A guard fence's post stands on this piece, which is anchored to a concrete floor and passes on up to 1,500 N m when someone falls against the fence from either side. From the post's axis, y running back from the fence line, the post is a 50 × 40 mm tube, 50 mm along the fence, and a 40 mm wide tube lies behind it on the same surface from y = 20 to 255; both are welded down. The fence is indoors, M12 anchors are the workshop's standard, and 200 pieces are needed a year.

Falls come from both sides, so the shoe must reach in front of the post as well as behind it. It is 180 mm wide and 335 mm long, from 32.5 mm before the post's axis to 302.5 mm behind it. Six 13.5 mm holes lie in three pairs, level with the post, at y = 115, and just beyond the rear tube at y = 270, where a drill can reach them all before the fence's panel is hung; the panel's frame then stands 104 mm above one of the two holes beside the post.

When the fence tips forwards, the rear anchors hold about 2 kN each. The plate lies 7 mm off the post's axis, so they stand up to 55 mm out from the tube, which gives 110 N m. Over a strip some 60 mm wide, 8 mm plate then sees about 170 MPa, within S235, and it is thick enough to weld without much warping.

A flat plate with holes is laser cut in one go. Edges and hole mouths are broken, because people handle it, and it is powder coated after welding.

The part in build123d (millimetres):

```python
"""Post shoe. The origin is the middle of its underside; the post's axis stands at x = 7, y = -135."""

import math
from functools import cache
from typing import NamedTuple
from build123d import *

HERE = Location()
CUT = Mode.SUBTRACT


def corners(x, y):
    return [(x, y), (-x, y), (-x, -y), (x, -y)]


class Cut(NamedTuple):
    """A machined feature, repeated at each spot of a face whose z points out of the metal.

    face: clears a disc, or a (length, width) rectangle, to `depth` above the face. seat: a fitting bore with a lead-in.
    pocket: a flat-bottomed round or (length, width, radius) recess. drill, tap, ream: holes. notch: a 90 degree cone.
    """

    kind: str
    at: Location
    size: float | tuple
    depth: float
    spots: tuple | list = ((0, 0),)
    through: bool = False
    pitch: float = 0  # of a fine thread

    def places(self, lift=0):
        return [self.at * Pos(x, y, lift) for x, y in self.spots]


LEAD_IN = 0.6
EDGE_BREAK = 0.5
BRUSHED = 0.3  # the edge break of laser-cut and sawn pieces that are too large for the tumbler
PITCH = {3: 0.5, 4: 0.7, 5: 0.8, 6: 1, 8: 1.25, 10: 1.5, 12: 1.75, 16: 2, 20: 2.5, 24: 3}
TAP_DRILL = {3: 2.5, 4: 3.3, 5: 4.2, 6: 5, 8: 6.8, 10: 8.5, 12: 10.2, 16: 14, 20: 17.5, 24: 21}
CLEAR = {3: 3.4, 4: 4.5, 5: 5.5, 6: 6.6, 8: 9, 10: 11, 12: 13.5, 16: 17.5, 20: 22, 24: 25}
DRILL_POINT = 140
SHOE = (180, 335, 8)
SHOE_HOLES = corners(68, 135) + [(-68, -20), (68, -20)]
FLIP = Rot(X=180)


def rod(diameter, z0, z1, at=HERE, mode=Mode.ADD):
    with Locations(at * Pos(0, 0, (z0 + z1) / 2)):
        Cylinder(diameter / 2, abs(z1 - z0), mode=mode)


def outline(points, plane=Plane.XY):
    """A sketch through corners (x, y), or (x, y, radius) where they are rounded."""
    with BuildSketch(plane) as sketch:
        turn = sum(a[0] * b[1] - a[1] * b[0] for a, b in zip(points, [*points[1:], points[0]]))
        Polygon(*[p[:2] for p in points][:: 1 if turn > 0 else -1], align=None)
        for x, y, radius in (p for p in points if len(p) > 2 and p[2]):
            fillet(sketch.vertices().sort_by_distance((x, y, 0))[0], radius)
    return sketch.sketch


def slab(points, z0, z1, at=HERE, mode=Mode.ADD, taper=0):
    plane = Plane(at * Pos(0, 0, z0))
    extrude(outline(points, plane), abs(z1 - z0), dir=plane.z_dir * math.copysign(1, z1 - z0), taper=taper, mode=mode)


def oblong(x0, x1, y0, y1, radius=0):
    return [(x0, y0, radius), (x1, y0, radius), (x1, y1, radius), (x0, y1, radius)]


def centred(length, width, radius=0):
    return oblong(-length / 2, length / 2, -width / 2, width / 2, radius)


def turned(profile, at=HERE, mode=Mode.ADD, arc=360):
    """Revolves corners (radius, z) about the frame's z."""
    revolve(outline(profile, Plane(at * Rot(X=90))), Axis(at.position, Plane(at).z_dir), arc, mode=mode)


def pilot_hole(cut):
    """Diameter and full depth of the drill that opens a hole."""
    if cut.kind == "tap":
        return cut.size - cut.pitch if cut.pitch else TAP_DRILL[cut.size], cut.depth + (0 if cut.through else 3 * PITCH[cut.size])
    if cut.kind == "notch":
        return 2, cut.depth
    if cut.kind == "ream":
        return cut.size - 0.2, cut.depth + (0 if cut.through else 0.6)
    return cut.size, cut.depth


@cache
def removed_by(kind, size, depth, through):
    """The metal that one feature takes away."""
    with BuildPart() as metal:
        if kind == "face" and isinstance(size, tuple):
            slab(centred(*size), 0, depth)
        elif kind == "face":
            rod(size, 0, depth)
        elif isinstance(size, tuple):
            with BuildSketch():
                SlotOverall(*size[:2]) if 2 * size[2] == size[1] else RectangleRounded(*size)
            extrude(amount=-depth)
        elif kind == "seat":
            turned([(0, 0), (size / 2 + LEAD_IN, 0), (size / 2, -LEAD_IN), (size / 2, -depth), (0, -depth)])
        elif kind == "pocket" or through:
            rod(size, -depth, 0)
        else:
            drill, deep = pilot_hole(Cut(kind, HERE, size, depth))
            point = drill / 2 / math.tan(math.radians(DRILL_POINT / 2))
            turned([(0, 0), (drill / 2, 0), (drill / 2, -deep), (0, -deep - point)])
            turned([(0, 0), (size / 2, 0), (0, -size / 2)]) if kind == "notch" else rod(size, -depth, 0)
    return metal.part


def machine(*cuts):
    for cut in cuts:
        metal = removed_by(cut.kind, cut.size, cut.depth, cut.through)
        with Locations(*cut.places()):
            add(metal, mode=CUT)


def break_rims(faces, size=EDGE_BREAK):
    chamfer([edge for face in faces for edge in face.outer_wire().edges()], size)


def deburr(*cuts):
    """Breaks both mouths of holes that go right through."""
    for cut in cuts:
        mouth = [(0, 1), (cut.size / 2 + BRUSHED + 1, 1), (cut.size / 2 - 1, -1 - BRUSHED), (0, -1 - BRUSHED)]
        for at in cut.places():
            turned(mouth, at, CUT)
            turned(mouth, at * Pos(0, 0, -cut.depth) * FLIP, CUT)


def holes(at, size, depth, spots=((0, 0),)):
    return Cut("drill", at, size, depth, spots, True)


def plate_piece(points, thickness, *cuts, edge=0):
    with BuildPart() as piece:
        slab(points, 0, thickness)
        if edge:
            break_rims(piece.faces().filter_by(Plane.XY), edge)
        machine(*cuts)
    return piece.part


ANCHOR_HOLES = holes(Pos(0, 0, SHOE[2]), CLEAR[12], SHOE[2], SHOE_HOLES)


def post_shoe(edge=0):
    return plate_piece(centred(*SHOE[:2], 3), SHOE[2], ANCHOR_HOLES, edge=edge)


plate = post_shoe(BRUSHED)
with BuildPart() as shoe:
    add(plate)
    deburr(ANCHOR_HOLES)

result = shoe.part
```
